A round light board, 32 mm across and about 4 g, has to be fixed on top of a drone's electronics. Below it is a flat lid with a usable middle of 26 x 26 mm, with about 160 mm2 of slots near its centre. Lock nuts stand 4 mm high round it in a 30.5 mm square, centred on the same axis. Design what goes between the two.

It must hold the light in a 50 g hit, which is a pull of 2 N, and bear a finger's 10 N on the light's switch. Staff should be able to change the light without unscrewing the lid. We need 3,000 a year, for indoor use.

Screws would add parts and weight for a 4 g board, so I use double-sided foam tape, which can be peeled off when the light is changed. It is blanked on a steel-rule die.

The pad is 18 mm square. Its edges stay about 3 mm inside the corners of the nuts, and it is hidden under the 32 mm light. With the lid's slots under it, roughly 160 mm2 still sticks. The 2 N pull is then about 0.013 MPa and the finger's push 0.06 MPa, both small for such tape.

At 2 mm thick the foam evens out small bumps on either face and takes some of the shock. The corners are rounded to 2 mm, so that they don't lift first.

The model, in CadQuery:

```python
"""Light pad."""

import cadquery as cq

FOAM_W, FOAM_T, FOAM_CORNER = 18, 2, 2
length = FOAM_W
width = FOAM_W
thickness = FOAM_T
corner = FOAM_CORNER

result = (
    cq.Workplane("XY")
    .rect(length, width)
    .extrude(thickness)
    .edges("|Z")
    .fillet(corner)
)
```
